Under each motor of a spraying drone sits a potted controller, 62 mm across and 13 mm deep, that gives off about 25 W through its flat underside; this part closes it in, cools it in the rotor's downwash and carries a spray stalk. Heights count from the arm's axis, and positions from the motor's: the motor base ends in an 88 mm rim at +0.5 mm with tapped M3 bosses on a 35.5 mm radius at 0°, 120° and 240° from the arm's outward direction, these bosses end at +2 mm and the controller's three ears, 1.5 mm thick, are clamped between them and this part, the controller's underside is at -12.5 mm, and the leads arrive from a 40 mm arm tube that ends 52 mm inboard. The stalk has a 31 mm flange with two screw holes 12 mm to either side of the axis; rinse water that gets in must get out, and 3,000 are needed a year.

Heat sink, lid and bracket in one piece, 3,000 times a year, call for die casting. A380 fills thin fins and conducts well; the outside is painted against spray.

The cup's floor lies 0.8 mm below the controller, room for a squeezed thermal pad. At 3 W/m K over 60 mm, 25 W warms that pad through by only about 2.4 K.

Eighteen radial fins, 1.3 mm thick at the tip, run out from the stalk's seat to the rim and down to -22 mm. They leave out the three screw bosses and the arm's side, where a half duct leads the wires in. The cup's walls are 1.6 mm with 2° of draft, the duct's 2 mm.

A ring 31 mm across seats the stalk, with two M3 holes tapped 7 mm deep. Two 2.5 mm holes in the floor drain the cup.

The part in FreeCAD (millimetres):

```python
"""Controller cover. The controller's finned heat sink, in the rotor's wash."""

import math
import FreeCAD as App
import Part
from FreeCAD import Vector

CLEAR = {3: 3.4, 4: 4.5, 5: 5.5, 6: 6.6, 8: 8.4}  # clearance holes by thread
MOTOR_D = 88
CAST_DRAFT = 2
MOTOR_R = MOTOR_D / 2
NECK_TO = -52
NECK_GAP = 0.5
DUCT_R = 17.5
COVER_DEPTH = 22
COVER_WALL = 1.6
COVER_CUP_R = 36
COVER_ROUND = 5
COVER_BOSS_R = 35.5
COVER_BOSS_D = 7
ESC_H = 13
GAP_PAD = 0.8
COVER_FLOOR = NECK_GAP - ESC_H - GAP_PAD
COVER_SCREWS = [(COVER_BOSS_R, a) for a in (0, 120, 240)]
COOLING_FIN, FIN_DRAFT, COOLING_FINS = 1.3, 1.5, [a for a in range(0, 360, 15) if abs(a - 180) > 15 and a % 120]
DRAIN_D, DRAIN_R, DRAIN_ANGLES = 2.5, 32, (52.5, 307.5)
STALK_FLANGE_D = 31
STALK_SCREW_Y = 12
STALK_TAP = 7
O, X, Z = Vector(0, 0, 0), Vector(1, 0, 0), Vector(0, 0, 1)


def tan(degrees):
    return math.tan(math.radians(degrees))


def polar(radius, degrees, z=0):
    """A point at that radius, angle and height."""
    return Vector(radius * math.cos(math.radians(degrees)), radius * math.sin(math.radians(degrees)), z)


def figure(corners, radii=None):
    """A polygon on the XZ plane; radii rounds its corners, one number for each."""
    points = [Vector(x, 0, z) for x, z in corners]
    count = len(points)
    bends = []  # the start, middle and end of each corner
    for i, p in enumerate(points):
        r = radii[i] if radii else 0
        if not r:
            bends.append((p, None, p))
            continue
        u = (points[i - 1] - p).normalize()
        v = (points[(i + 1) % count] - p).normalize()
        half = u.getAngle(v) / 2
        reach = r / math.tan(half)
        middle = p + (u + v).normalize() * (r / math.sin(half) - r)
        bends.append((p + u * reach, middle, p + v * reach))
    edges = []
    for i, (start, middle, end) in enumerate(bends):
        edges.append(Part.LineSegment(bends[i - 1][2], start).toShape())
        if middle:
            edges.append(Part.Arc(start, middle, end).toShape())
    return Part.Face(Part.Wire(edges))


def revolved(face, axis):
    solid = face.revolve(O, axis, 360)
    if solid.Volume < 0:
        solid.reverse()
    return solid


def lathe(points, radii=None):
    """Half a section turned about z, from (radius, z) corners."""
    return revolved(figure(points, radii), Z)


def about_x(points):
    """A section that is closed along the x axis, turned about it."""
    return revolved(figure([(points[0][0], 0), *points, (points[-1][0], 0)]), X)


def cone(bottom, top, height, base, seam):
    """A cone that stands on base, with its seam at that angle."""
    shape = Part.makeCone(bottom, top, height)
    shape.Placement = App.Placement(base, App.Rotation(Z, seam))
    return shape


def rectangle(x0, x1, y, z):
    return Part.makePolygon([Vector(x0, -y, z), Vector(x1, -y, z), Vector(x1, y, z), Vector(x0, y, z), Vector(x0, -y, z)])


def controller_cover_casting():
    lean, under, rim, seat = tan(CAST_DRAFT), COVER_FLOOR - COVER_WALL, NECK_GAP - 2, STALK_FLANGE_D / 2

    duct = about_x([(NECK_TO, DUCT_R + 4), (NECK_TO + 7, DUCT_R), (-40, DUCT_R), (-30, -under - 1)])
    inset = 30 * lean
    duct = duct.common(Part.makeLoft([
        rectangle(NECK_TO + 0.2, 0, 40, NECK_GAP),
        rectangle(NECK_TO + 0.2 + inset, -inset, 40 - inset, NECK_GAP - 30),
    ], True, True))

    tip, root = COOLING_FIN / 2, COOLING_FIN / 2 + COVER_DEPTH * tan(FIN_DRAFT)
    corners = [(tip, -COVER_DEPTH), (root, rim + 1), (-root, rim + 1), (-tip, -COVER_DEPTH), (tip, -COVER_DEPTH)]
    fin = Part.Face(Part.makePolygon([Vector(seat - 1, y, z) for y, z in corners])).extrude(Vector(MOTOR_R, 0, 0))
    envelope = lathe([(0, 0), (0, -COVER_DEPTH), (MOTOR_R - 0.2 - COVER_DEPTH * lean, -COVER_DEPTH), (MOTOR_R - 0.2, 0)], [0, 0, COVER_ROUND, 0])
    fins = [fin.rotated(O, Z, angle).common(envelope) for angle in COOLING_FINS]

    cover = lathe([(0, NECK_GAP), (0, under), (COVER_CUP_R + under * lean, under), (COVER_CUP_R, rim), (MOTOR_R - 0.1, rim), (MOTOR_R, NECK_GAP)], [0, 0, COVER_WALL + 1, 1, 0, 0])
    # the seams of the screw bosses lie within the cup's wall
    cover = cover.multiFuse([
        cone(COVER_BOSS_D / 2 - 0.3, COVER_BOSS_D / 2 + 0.4, COVER_DEPTH - 1, polar(r, a, -COVER_DEPTH), a + 105)
        for r, a in COVER_SCREWS
    ])
    cover = cover.multiFuse([
        cone(2.9, 3.2, COVER_DEPTH + under, Vector(0, y, -COVER_DEPTH), math.copysign(90, y))
        for y in (-STALK_SCREW_Y, STALK_SCREW_Y)
    ])
    stalk_seat = lathe([(seat - 2.2, under), (seat - 1.8, -COVER_DEPTH), (seat, -COVER_DEPTH), (seat + 0.4, under)])  # the stalk's seat
    cover = cover.fuse(stalk_seat.rotated(O, Z, 90))
    cover = cover.multiFuse([duct, *fins]).removeSplitter()
    gate = Part.makeBox(4, 14, NECK_GAP - rim, Vector(MOTOR_R - 4, -7, rim))  # the gate is sheared off this flat
    cover = cover.fuse(gate).removeSplitter()

    room = COVER_CUP_R - COVER_WALL
    cover = cover.cut(lathe([(0, NECK_GAP), (0, COVER_FLOOR), (room + COVER_FLOOR * lean, COVER_FLOOR), (room, NECK_GAP)], [0, 0, 1, 0]))
    cover = cover.cut(about_x([(NECK_TO - 1, DUCT_R + 2.3), (NECK_TO + 6.5, DUCT_R - 2), (-40, DUCT_R - 2), (-30, -COVER_FLOOR - 1)]))
    cover = cover.multiFuse([
        cone(COVER_BOSS_D / 2 + 0.1, COVER_BOSS_D / 2 - 0.4, NECK_GAP - COVER_FLOOR + 0.5, polar(r, a, COVER_FLOOR - 0.5), a + 105)
        for r, a in COVER_SCREWS
    ])
    return cover.removeSplitter()


cover = controller_cover_casting()
for r, a in COVER_SCREWS:
    cover = cover.cut(Part.makeCylinder(CLEAR[3] / 2, COVER_DEPTH + 2, polar(r, a, -COVER_DEPTH - 1)))
for angle in DRAIN_ANGLES:
    cover = cover.cut(Part.makeCylinder(DRAIN_D / 2, COVER_DEPTH + 2, polar(DRAIN_R, angle, -COVER_DEPTH - 1)))
for y in (-STALK_SCREW_Y, STALK_SCREW_Y):
    cover = cover.cut(Part.makeCylinder(3 / 2, STALK_TAP, Vector(0, y, -COVER_DEPTH)))

result = cover.removeSplitter()
Part.show(result)
```
